A two-handed bender for soft copper tube of 6, 8 and 10 mm (also 1/4, 5/16 and 3/8 in) needs its stationary half, 30,000 a year: it shapes the tube through 180 degrees, shows the angle, holds the tail square to its own handle and lets tube in from the side away from the link. From the pivot axis and the face next to an 18 mm wide link that sweeps 60 mm round, the tube centres lie 9, 20 and 29 mm deep, largest first, with outsides on a 29 mm radius; the pivot pin has an 11.9 mm shank, 30.5 mm from shoulder to head, and the other lever's shoe passes 3 to 34 mm deep, its 17 mm grip centred 22.5 mm deep. The tube's tail pushes outward with about 670 N, the hand pulls 150 N, the grips must pass 35 mm apart, and the tool lives in damp vans.

The part needs three round grooves, a hook, a scale and a handle in one rigid piece, so I die cast it in A380 aluminium, with two slides for the grooves and one for the grip, and powder coat it. The groove floors lie at radii of 19, 21 and 23 mm, so every metric tube's outside reaches 29 mm and one straight hook, about 1 mm clear, holds them all. The hook is solid, with a 4 mm root radius.

A solid former would be a thick, porous lump. I hollow it to walls of 3 to 5 mm behind the grooves and stand a 30 mm hub inside, reamed to 12 mm and tied to the arm by a buttress.

The pedestal and arm stay in front of the tubes, so a finished leg passes behind them. A straight arm would leave 18 mm between the grips. A 22 mm crank makes that 40 mm. The leg beside the hook is cut short to let the tube in.

The model, in FreeCAD:

```python
"""Fixed lever."""

import FreeCAD as App
import Part
from FreeCAD import Vector
from math import cos, pi, radians, sin, tan

GROOVES = [(10, 10, 10.3, -9), (8, 8, 8.3, -20), (6, 6.35, 6.7, -29)]  # metric tube, largest tube, groove across, z
TUBE_OUTSIDE_R = 29  # the same for the three metric tubes, so that one straight hook serves them
GROOVE_FLARE, LIP_R = 8, 0.6
OVERBEND = 7  # degrees that the grooves run on past 180, for springback
DRAFT, CORE_DRAFT = 1.5, 2
EDGE_R, POCKET_R, CORE_CORNER_R = 1.5, 1, 2
BORE_D, BORE_MOUTH_D, HUB_D, HUB_L = 12, 13, 17, 30
TICK_W, TICK_DEPTH, TICK_DRAFT = 0.9, 0.4, 25
SPAN = 50  # of a cut that runs right across a lever's head
ARM_END_H = 14
PANEL_W = 8.2
PANEL_END_W = 9.2
ARM_T, PANEL_DEPTH, PANEL_DRAFT, PANEL_RAMP = 11.5, 2.3, 10, 30  # thickness, and the panel in the arm's front
PANEL_END = 70.5  # from the end of the grip
GRIP_D, GRIP_L, COLLAR_D, NECK_D, NECK_L, CAP_L, CAP_R = 17, 64, 16.8, 9, 6, 1.5, 1.2
KNURL_STEP, KNURL_ROWS, KNURL_AROUND = 2, 31, 24  # each row of diamonds sits in the gaps of the last
KNURL_DEPTH, KNURL_END_DEPTH = 0.5, 0.2
GRIP_CORE_D, GRIP_CORE_L, GRIP_CORE_TIP_R = 11, 66, 3
FORMER_R, FORMER_BACK_R, PEDESTAL_X, LEG_Y = 25, 26, 11, -8.5
FOOT_R, COVE_R = 2, 4
FORMER_W, PEDESTAL_T = 35, 3.5  # the pedestal lies in front of the grooves, so that the tube's tail swings past it
HOOK_LEG_Y, HOOK_LEG_R = -4.5, 3  # a short leg lets the tube pass in sideways, between rim and hook
HOLLOW_R, HOLLOW_DRAFT, FLOOR_T, FLOOR_R = 15.5, 6, 6.5, 4
GUSSET_X = -17  # from here the hollow's floor runs on at 45 degrees into the buttress
BUTTRESS_W, BUTTRESS_T, BUTTRESS_DRAFT, BUTTRESS_R, KNEE_X, KNEE_R = 16, 13, 3, 3, 17, 6
BUTTRESS_CORE_Y, BUTTRESS_CORE_L, BUTTRESS_CORE_H = -16, 8, 10
SCALE_R, SCALE_STEP, TICK_L, LONG_TICK_L = 25, 15, 3, 5
ARM_Y, NOSE_X, NOSE_R, FIXED_END_X = -29.5, -39, 6, 224.5
NOSE_FRONT, ARM_BACK, ROOT_X = 18, 2, 21  # the arm before and behind the parting, and where it leaves the nose
NOSE_CORES, NOSE_CORE_H, NOSE_WALL = [(-21, 16, -7.5), (3.5, 19, -13)], 5, 5.5  # x, length and mouth of each
HOOK_PLAY, HOOK_TIP_T, HOOK_DRAFT, HOOK_ROOT_R, BACK_R = 0.7, 5.5, 1, 4, 2
FIXED_PANEL_X, CRANK_X, CRANK_END_X = 22, 34, 63
CRANK_RISE, CRANK_RADII, CRANK_RUN_OUT = 22, (34, 18), 8  # the side step lets tube, lever and hand pass
WRIST_X, WRIST_BACK = 153, 9  # the arm stays thick behind, up to the grip's neck
CHANNEL_X, CHANNEL_END_X, CHANNEL_W, CHANNEL_DEPTH, CHANNEL_DRAFT = 21, 151, 6, 8.5, 5  # cores the arm from behind
ARM_TOP = ARM_Y + ARM_END_H / 2
STRAIGHT_X = CRANK_END_X + CRANK_RUN_OUT
FIXED_GRIP_Z = CRANK_RISE + NOSE_FRONT - ARM_T / 2
FIXED_GRIP = Vector(FIXED_END_X, ARM_Y, FIXED_GRIP_Z)

ORIGIN, X_AXIS, Y_AXIS, Z_AXIS = Vector(0, 0, 0), Vector(1, 0, 0), Vector(0, 1, 0), Vector(0, 0, 1)
# planes to draw in
XY = App.Rotation()
XZ = App.Rotation(X_AXIS, 90)
YZ = App.Rotation(Vector(1, 1, 1), 120)


def slope(degrees):
    return tan(radians(degrees))


def rounded(points, corners=(), plane=XY, close=True):
    """A polygon, rounded at the given corners (x, y, radius)."""
    radii = {(x, y): radius for x, y, radius in corners}
    joints = []  # where each corner starts, its arc if any, and where it ends
    for before, point, after in zip(points[-1:] + points, points, points[1:] + points[:1]):
        a, p, b = [plane.multVec(Vector(*xy)) for xy in (before, point, after)]
        if point not in radii:
            joints.append((p, [], p))
            continue
        radius = radii[point]
        to_a, to_b = (a - p).normalize(), (b - p).normalize()
        half = to_a.getAngle(to_b) / 2
        start, end = p + to_a * (radius / tan(half)), p + to_b * (radius / tan(half))
        middle = p + (to_a + to_b).normalize() * (radius / sin(half) - radius)
        joints.append((start, [Part.Arc(start, middle, end).toShape()], end))
    edges = []
    for (_, _, start), (end, arc, _) in zip(joints[-1:] + joints, joints):
        edges += [Part.LineSegment(start, end).toShape()] + arc
    return Part.Wire(edges if close else edges[1:])


def drafted_block(length, width, height, draft, radius=0):
    """A block that stands on z = 0 and narrows upward; the radius is that of its upright edges, at the foot."""
    sections = []
    for z in (0, height):
        inset = z * slope(draft)
        x, y = length / 2 - inset, width / 2 - inset
        points = [(x, y), (-x, y), (-x, -y), (x, -y)]
        corners = [(px, py, radius - inset) for px, py in points] if radius else []
        sections.append(rounded(points, corners).translated(Vector(0, 0, z)))
    return Part.makeLoft(sections, True, True)


def nearest_edge(shape, x, y, z):
    """The edge whose middle lies nearest to a point."""
    return min(shape.Edges, key=lambda edge: edge.CenterOfMass.distanceToPoint(Vector(x, y, z)))


def knurl():
    """Diamond knurl along x: rows of low pyramids with flat flanks."""
    rows, around = KNURL_ROWS, 2 * KNURL_AROUND

    def node(i, j):
        angle = 2 * pi * j / around
        fade = min(1, 2 * abs(sin(angle)))  # shallower toward the parting line, to leave the die
        r = GRIP_D / 2 - (KNURL_END_DEPTH if i in (0, rows) else (i + j) % 2 * KNURL_DEPTH * fade)
        return Vector(-CAP_L - i * KNURL_STEP, r * cos(angle), r * sin(angle))

    flanks = [[node(i, j), node(i + a, j), node(i, j + b)]
              for i in range(rows + 1) for j in range(i % 2, around, 2)
              for a in (-1, 1) for b in (-1, 1) if 0 <= i + a <= rows]
    ends = [[node(i, j) for j in range(around)] for i in (0, rows)]
    faces = [Part.Face(Part.makePolygon(points + points[:1])) for points in flanks + ends]
    return Part.Solid(Part.Shell(faces))


def grip():
    """Neck, knurl and rounded end, along -x from the lever's end."""
    cap = rounded([(0, 0), (0, COLLAR_D / 2), (-CAP_L, COLLAR_D / 2), (-CAP_L, 0)], [(0, COLLAR_D / 2, CAP_R)])
    knurl_x = -CAP_L - KNURL_ROWS * KNURL_STEP
    neck = rounded([(knurl_x, 0), (knurl_x, COLLAR_D / 2), (-GRIP_L, COLLAR_D / 2),
                    (-GRIP_L - NECK_L, NECK_D / 2), (-GRIP_L - NECK_L, 0)])
    cap, neck = [Part.Face(profile).revolve(ORIGIN, X_AXIS, 360) for profile in (cap, neck)]
    return cap.multiFuse([neck, knurl()]).removeSplitter()


def grip_core():
    """The hollow that keeps the grip's wall even"""
    tip = GRIP_CORE_D / 2 - GRIP_CORE_L * slope(DRAFT)
    profile = rounded([(0, 0), (0, GRIP_CORE_D / 2), (-GRIP_CORE_L, tip), (-GRIP_CORE_L, 0)],
                      [(-GRIP_CORE_L, tip, GRIP_CORE_TIP_R)])
    return Part.Face(profile).revolve(ORIGIN, X_AXIS, 360)


def cored_pocket(length, height, depth, radius=CORE_CORNER_R):
    """A pocket with its floor at z = 0, opening toward -z."""
    grow = depth * slope(CORE_DRAFT)
    pocket = drafted_block(length + 2 * grow, height + 2 * grow, depth, CORE_DRAFT, radius + grow)
    pocket = pocket.translated(Vector(0, 0, -depth))
    return pocket.makeFillet(POCKET_R, [edge for edge in pocket.Edges if edge.CenterOfMass.z > -0.001])


def tick(length):
    """A scale mark that sinks in from z = 0 and runs inward from x = 0."""
    return drafted_block(length, TICK_W, TICK_DEPTH, TICK_DRAFT).translated(Vector(-length / 2, 0, 0))


def hub(height, root_r):
    """A drafted boss that stands on z = 0, with a fillet round its root."""
    foot = HUB_D / 2 + height * slope(DRAFT)
    profile = rounded([(0, -1), (foot + root_r, -1), (foot + root_r, 0), (foot, 0), (HUB_D / 2, height), (0, height)],
                      [(foot, 0, root_r)], XZ)
    return Part.Face(profile).revolve(ORIGIN, Z_AXIS, 360)


def bore():
    """Reamed bore, with a chamfer under the pin's head."""
    profile = rounded([(0, -HUB_L), (BORE_MOUTH_D / 2, -HUB_L), (BORE_D / 2, (BORE_MOUTH_D - BORE_D) / 2 - HUB_L),
                       (BORE_D / 2, 0), (0, 0)], plane=XZ)
    return Part.Face(profile).revolve(ORIGIN, Z_AXIS, 360)


def arm_section(front, back):
    """The fixed arm, drafted both ways from the parting line."""
    side = [(ARM_END_H / 2 - abs(z) * slope(DRAFT), z) for z in (-back, 0, front)]
    points = side + [(-y, z) for y, z in reversed(side)]
    return rounded(points, [(y, z, EDGE_R) for y, z in points if z != 0], YZ)


def panel_section(width, depth=PANEL_DEPTH, draft=PANEL_DRAFT):
    """A panel that sinks in from a face at 0."""
    narrow, wide = (width / 2 + z * slope(draft) for z in (-depth, 1))
    return rounded([(-narrow, -depth), (narrow, -depth), (wide, 1), (-wide, 1)],
                   [(-narrow, -depth, POCKET_R), (narrow, -depth, POCKET_R)], YZ)


def panel_nose(width, depth=PANEL_DEPTH, draft=PANEL_DRAFT):
    """The round end of a panel, about x = 0."""
    narrow, wide = (width / 2 + z * slope(draft) for z in (-depth, 1))
    half = rounded([(0, -depth), (narrow, -depth), (wide, 1), (0, 1)], [(narrow, -depth, POCKET_R)], YZ)
    return Part.Face(half).revolve(ORIGIN, Z_AXIS, 180)


def panel_run(length):
    """The straight, widening part of a panel, from x = 0 to the ramp at its end."""
    end = panel_section(PANEL_END_W).translated(Vector(length + PANEL_END - GRIP_L, 0, 0))
    run = Part.makeLoft([panel_section(PANEL_W), end], True, True)
    ramp = SPAN * slope(PANEL_RAMP)
    beyond = rounded([(length - ramp, -SPAN), (length + ramp, SPAN), (length + ramp, -SPAN)], plane=XZ)
    beyond = Part.Face(beyond).extrude(Vector(0, 2 * SPAN, 0)).translated(Vector(0, -SPAN, 0))
    return run.cut(beyond)


def former_blank():
    """Half round on two short legs, a little over size: the rim is cut with the grooves."""
    r = FORMER_BACK_R + 0.5
    legs = []
    for z in (0, -FORMER_W):
        hook_leg, leg = (y - z * slope(CORE_DRAFT) for y in (HOOK_LEG_Y, LEG_Y))
        outline = rounded([(-r, 0), (-r, hook_leg), (GUSSET_X, hook_leg), (0, hook_leg + GUSSET_X),
                           (0, leg), (r, leg), (r, 0)],
                          [(x, hook_leg, HOOK_LEG_R) for x in (-r, GUSSET_X)])
        legs.append(outline.translated(Vector(0, 0, z)))
    half_round = Part.makeCylinder(r, FORMER_W, Vector(0, 0, -FORMER_W), Z_AXIS, 180)
    return half_round.fuse(Part.makeLoft(legs, True, True))


def former_hollow():
    """The U-shaped pocket behind the former"""
    depth = FORMER_W - FLOOR_T
    r = HOLLOW_R + depth * slope(HOLLOW_DRAFT)
    half = rounded([(0, -FORMER_W), (r, -FORMER_W), (HOLLOW_R, -FLOOR_T), (0, -FLOOR_T)],
                   [(HOLLOW_R, -FLOOR_T, FLOOR_R)], XZ)
    whole = rounded([(-r, -FORMER_W), (r, -FORMER_W), (HOLLOW_R, -FLOOR_T), (-HOLLOW_R, -FLOOR_T)],
                    [(x, -FLOOR_T, FLOOR_R) for x in (-HOLLOW_R, HOLLOW_R)], XZ)
    round_end = Part.Face(half).revolve(ORIGIN, Z_AXIS, 180)
    return round_end.fuse(Part.Face(whole).extrude(Vector(0, ARM_Y, 0)))


def former_grooves():
    """Rim and round-bottomed grooves, from the hook's side round to the overhang."""
    grow = (FORMER_BACK_R - FORMER_R) / FORMER_W
    rim = [(z * grow - FORMER_R, z) for z in (1, -FORMER_W - 1)]
    # a thin plate, whose top face is the section
    thickness = Vector(0, 0, -1)
    plate = Part.Face(rounded(rim + [(-SPAN, z) for _, z in reversed(rim)])).extrude(thickness)
    flare = radians(GROOVE_FLARE)
    grooves = []
    for tube, _, across, z in GROOVES:
        bottom = tube - TUBE_OUTSIDE_R
        x, half = bottom - across / 2 * (1 - sin(flare)), across / 2 * cos(flare)
        mouth_x, mouth_half = x - tube / 2 * cos(flare), half + tube / 2 * sin(flare)
        low, high = Vector(x, z - half, 0), Vector(x, z + half, 0)
        arc = Part.Arc(low, Vector(bottom, z, 0), high).toShape()
        mouth = Part.makePolygon([high, Vector(mouth_x, z + mouth_half, 0), Vector(mouth_x, z - mouth_half, 0), low])
        grooves.append(Part.Face(Part.Wire([arc] + mouth.Edges)).extrude(thickness))
    plate = plate.multiFuse(grooves).removeSplitter()
    # the ribs' lips are rounded
    top = max(plate.Faces, key=lambda face: face.CenterOfMass.z)
    section = top.makeOffset2D(LIP_R).makeOffset2D(-LIP_R).rotated(ORIGIN, X_AXIS, 90)
    # up the leg, round the former, and straight on past the overbend
    turn = 180 + OVERBEND
    run_in = section.extrude(Vector(0, LEG_Y, 0))
    bend = section.revolve(ORIGIN, Vector(0, 0, -1), turn)
    run_out = section.extrude(Vector(0, -LEG_Y, 0)).rotated(ORIGIN, Z_AXIS, -turn)
    return bend.multiFuse([run_in, run_out])


def pedestal(end_z):
    """The pedestal, standing on the nose, drafted from the parting to end_z."""
    sections = []
    for z in (0, end_z):
        inset = abs(z) * slope(DRAFT)
        left, right, side = inset - FORMER_R, PEDESTAL_X - inset, SPAN - inset
        top, bottom = ARM_TOP - inset, ARM_TOP - ARM_END_H + inset
        outline = rounded([(left, -inset), (left, top), (-side, top), (-side, bottom),
                           (side, bottom), (side, top), (right, top), (right, -inset)],
                          [(x, top, FOOT_R + inset) for x in (left, right)])
        sections.append(outline.translated(Vector(0, 0, z)))
    return Part.makeLoft(sections, True, True)


def pedestal_and_hook():
    """Behind the parting: the finger that holds the tube's tail, the pedestal, and a buttress from the hub to the arm."""
    hook_x, side = -TUBE_OUTSIDE_R - HOOK_PLAY, BUTTRESS_W / 2
    tip_x = hook_x - (FORMER_W - PEDESTAL_T) * slope(HOOK_DRAFT)
    steps = [  # x, z and corner radius
        (NOSE_X + PEDESTAL_T * slope(DRAFT), -PEDESTAL_T, NOSE_R), (tip_x - HOOK_TIP_T, -FORMER_W, BACK_R),
        (tip_x, -FORMER_W, BACK_R), (hook_x, -PEDESTAL_T, HOOK_ROOT_R),
        (-side - (BUTTRESS_T - PEDESTAL_T) * slope(BUTTRESS_DRAFT), -PEDESTAL_T, BUTTRESS_R),
        (-side, -BUTTRESS_T, BACK_R), (side, -BUTTRESS_T, BACK_R), (KNEE_X, -ARM_BACK, KNEE_R)]
    profile = rounded([(NOSE_X, 0), *[(x, z) for x, z, _ in steps], (ROOT_X, -ARM_BACK), (ROOT_X, 0)], steps, XZ)
    back = pedestal(-FORMER_W - 1).common(Part.Face(profile).extrude(Vector(0, -SPAN, 0)))
    # the edges are rounded from the hook, above and below, and from the knee
    starts = [(hook_x, y, -FORMER_W / 2) for y in (ARM_TOP, ARM_TOP - ARM_END_H)] + [(ROOT_X - 1, ARM_TOP, -PEDESTAL_T)]
    return back.makeFillet(EDGE_R, [nearest_edge(back, *point) for point in starts])


def nose():
    """In front of the parting: the cove at the pedestal's foot, and the arm's round end."""
    cove = rounded([(ARM_Y, -1), (LEG_Y, -1), (LEG_Y, 0), (ARM_TOP, 0),
                    (ARM_TOP - NOSE_FRONT * slope(DRAFT), NOSE_FRONT), (ARM_Y, NOSE_FRONT)],
                   [(ARM_TOP, 0, COVE_R)], YZ).translated(Vector(ROOT_X, 0, 0))
    cove = Part.Face(cove).extrude(Vector(-ROOT_X - FORMER_R - COVE_R, 0, 0)).common(pedestal(COVE_R + 1))
    middle_x = (NOSE_X + CRANK_X) / 2
    arm_end = drafted_block(CRANK_X - NOSE_X, ARM_END_H, NOSE_FRONT, DRAFT).translated(Vector(middle_x, ARM_Y, 0))
    arm_end = arm_end.makeFillet(NOSE_R, [nearest_edge(arm_end, NOSE_X, ARM_Y, NOSE_FRONT)])
    long_edges = [nearest_edge(arm_end, middle_x, y, NOSE_FRONT) for y in (ARM_TOP, ARM_TOP - ARM_END_H)]
    arm_end = arm_end.makeFillet(EDGE_R, long_edges)
    return arm_end.fuse(cove).cut(Part.makeBox(SPAN, 2 * SPAN, 2 * SPAN, Vector(ROOT_X, -SPAN, -SPAN)))


def crank_path(start_x, end_x=STRAIGHT_X):
    """The parting line of the fixed arm, through its side step."""
    return rounded([(start_x, 0), (CRANK_X, 0), (CRANK_END_X, CRANK_RISE), (end_x, CRANK_RISE)],
                   [(CRANK_X, 0, CRANK_RADII[0]), (CRANK_END_X, CRANK_RISE, CRANK_RADII[1])], XZ, close=False)


def cranked_arm():
    """The fixed lever's arm: beyond the side step its front is flat, and its back tapers toward the grip."""
    root = arm_section(NOSE_FRONT, ARM_BACK)
    sections = [root.translated(Vector(STRAIGHT_X, 0, CRANK_RISE))]
    for x, back in ((WRIST_X, WRIST_BACK), (FIXED_END_X - GRIP_L, ARM_T / 2)):
        sections.append(arm_section(ARM_T / 2, back).translated(Vector(x, 0, FIXED_GRIP_Z)))
    straight = Part.makeLoft(sections, True, True)
    crank = crank_path(ROOT_X).makePipeShell([root.translated(Vector(ROOT_X, 0, 0))], True, False, 1)
    return straight.fuse(crank)


def fixed_panels():
    """The sunk panel in front of the fixed arm, and the channel behind it."""
    run = panel_run(FIXED_END_X - PANEL_END - STRAIGHT_X).translated(Vector(STRAIGHT_X, 0, CRANK_RISE + NOSE_FRONT))
    panel_start = Vector(FIXED_PANEL_X, 0, NOSE_FRONT)
    section = panel_section(PANEL_W).translated(panel_start)
    panel = crank_path(FIXED_PANEL_X).makePipeShell([section], True, False, 1)
    panel = panel.multiFuse([panel_nose(PANEL_W).translated(panel_start), run])

    size = (CHANNEL_W, CHANNEL_DEPTH, CHANNEL_DRAFT)
    channel_start = Vector(CHANNEL_X, 0, -ARM_BACK)
    section = panel_section(*size).rotated(ORIGIN, X_AXIS, 180).translated(channel_start)
    start = panel_nose(*size).rotated(ORIGIN, X_AXIS, 180).translated(channel_start)
    end = panel_nose(*size).rotated(ORIGIN, Y_AXIS, 180).translated(Vector(CHANNEL_END_X, 0, CRANK_RISE - ARM_BACK))
    channel = crank_path(CHANNEL_X, CHANNEL_END_X).makePipeShell([section], True, False, 1)
    channel = channel.multiFuse([start, end])
    return panel.fuse(channel)


# former on its pedestal
lever = former_blank().cut(former_hollow()).cut(former_grooves()).fuse(pedestal_and_hook())
# hub of the centre pin
lever = lever.fuse(hub(HUB_L - FLOOR_T, EDGE_R).rotated(ORIGIN, X_AXIS, 180).translated(Vector(0, 0, -FLOOR_T)))
lever = lever.cut(bore())
# scale from 0 to 180 degrees
for angle in range(0, 181, SCALE_STEP):
    mark = tick(TICK_L if angle % 45 else LONG_TICK_L).translated(Vector(SCALE_R, 0, -FORMER_W))
    lever = lever.cut(mark.rotated(ORIGIN, Z_AXIS, angle))
# nose and arm
lever = lever.fuse(nose()).removeSplitter()
lever = lever.fuse(cranked_arm().translated(Vector(0, ARM_Y, 0)))
lever = lever.cut(fixed_panels().translated(Vector(0, ARM_Y, 0)))
# buttress and nose are cored from behind
buttress_core = cored_pocket(BUTTRESS_CORE_L, BUTTRESS_CORE_H, BUTTRESS_T)
lever = lever.cut(buttress_core.translated(Vector(0, BUTTRESS_CORE_Y, -PEDESTAL_T)))
for x, length, mouth in NOSE_CORES:
    nose_core = cored_pocket(length, NOSE_CORE_H, NOSE_FRONT - NOSE_WALL - mouth, EDGE_R)
    lever = lever.cut(nose_core.translated(Vector(x, ARM_Y, NOSE_FRONT - NOSE_WALL)))
lever = lever.fuse(grip().translated(FIXED_GRIP))
lever = lever.cut(grip_core().translated(FIXED_GRIP))

result = lever
Part.show(result)
```
